Four posts hold the lid of a drilling robot's electronics box and set how hard its seal is squeezed. That makes 240 a year.

Each post stands on the inner face of the box's back wall, which is 3 mm aluminium with a 4.5 mm hole. The box's rim is 123 mm above that face. A foam strip glued inside the lid, 6 mm thick when free, must be squeezed to 4 mm by the rim's 3 mm edge when the lid is down. The lid is 1.9 mm sheet with 4.5 mm holes.

Post centres are 17 mm in from the box's outer side faces. The foam covers the strip from 0.5 to 10.5 mm in from those faces, and the post must not touch it. Loads are only the foam's push and the screws' own tightening. The box rides on rubber mounts.

The length does the work here: 123 mm to the rim plus 4 mm of squeezed foam gives 127 mm. The lid then stops on the posts, and beside them the foam is squeezed by a third however hard the screws are turned.

Halfway between them the sheet alone can't hold that squeeze. The posts stand 416 mm apart along the lid's top and bottom edges, which have no flanges. Foam that pushes with about 0.1 N per mm of rim would bow half the lid's height, 130 mm of flat sheet, by over 7 mm if its push did not fall, so most of the 2 mm squeeze would be lost there. The lid's designer is therefore asked for a 15 x 15 x 2 mm aluminium angle, 440 mm long, glued along the outside of each of these edges. It reaches past the posts at both ends and keeps the bow under 0.5 mm, so at least 1.5 mm of squeeze is left halfway. The posts suit it as they are: they stand 20 mm in from these edges, so the angle ends 1.2 mm short of the 7.6 mm heads of the lid's screws.

Stock 6061 bar of 9.525 mm is sawn to length, tapped at both ends and tumbled. No turning is needed.

- The bar's edge lies 12.2 mm in from the box's side, 1.7 mm clear of the foam. A bar over 13 mm would press on it.
- Around an M4 thread there is still 2.8 mm of metal.
- Threads are 12 mm deep at each end. An M4 x 10 screw through the wall enters 7 mm, and an M4 x 8 through the lid enters 6 mm, so neither bottoms.
- Both ends are alike, so a post can't be fitted the wrong way round.

CAD program (FreeCAD, mm):

```python
"""Lid post."""

import FreeCAD as App
import Part
from FreeCAD import Vector

T3 = 3.04
BOX_Y = (382, 508)
BOX_WALL = BOX_Y[0] + T3
LID_GAP = 4

LID_POST_D, LID_POST_L = 9.525, BOX_Y[1] + LID_GAP - BOX_WALL

post = Part.makeCylinder(LID_POST_D / 2, LID_POST_L)
holes = [
    Part.makeCylinder(4 / 2, 12, Vector(0, 0, LID_POST_L - 12)),
    Part.makeCylinder(4 / 2, 12),
]
post = post.cut(holes)

result = post
Part.show(result)
```
